- Holds a spring-loaded index plunger that keeps a hand valve from being moved by accident.
- Datum: the underside of a 3 mm steel plate with a 16 mm hole. The boss hangs below it.
- The valve's sliding sleeve passes above, its lowest line 7 mm over the datum.
- The plunger screws in from below. It has an M12 x 1.5 thread, 20 mm long up to its shoulder, and a 6 mm pin that comes 6 mm out of the thread's end.
- The thread's end must stop 0.5 mm short of the sleeve.
- A hand may push the sleeve against the pin with 100 N.
- 150 a year, painted with the plate.

The height does the setting, so nobody has to adjust the plunger. Its thread must end 6.5 mm above the datum and is 20 mm long, so its shoulder has to stop 13.5 mm below. That is the boss's length: screw the plunger home and the pin reaches 5.5 mm into the sleeve's path.

A pilot of 15.8 mm, 2 mm long, centres the boss in the plate's hole and stays below the plate's upper face. The body is 20 mm across, which leaves 4 mm of wall round the M12 thread and a shoulder for the weld.

It is turned from S235 bar and drilled. The fine thread is tapped after welding, because the heat could pull it out of true. The lower rim has a 1 mm chamfer.

The part in CadQuery (millimetres):

```python
"""Catch boss, drawn upside down: z = 0 is the plate's underside, and z points down."""

import cadquery as cq

SLIDE_Z = 28
SLIDE_SLEEVE_D = 42
CATCH_D = 12
CATCH_THREAD_L = 20
CATCH_PLAY = 0.5
CATCH_BOSS_D, CATCH_BOSS_H, CATCH_HOLE = 20, SLIDE_SLEEVE_D / 2 + CATCH_PLAY + CATCH_THREAD_L - SLIDE_Z, 16
CATCH_PILOT = (CATCH_HOLE - 0.2, 2)


d = CATCH_BOSS_D
height = CATCH_BOSS_H
bore = CATCH_D
pilot = CATCH_PILOT

result = (
    cq.Workplane("XY")
    .circle(d / 2)
    .extrude(height)
    .faces(">Z")
    .edges()
    .chamfer(1)
    .faces("<Z")
    .workplane()
    .circle(pilot[0] / 2)
    .extrude(pilot[1])  # pilot in the wall
    .faces("<Z")
    .workplane()
    .hole(bore)
)
```
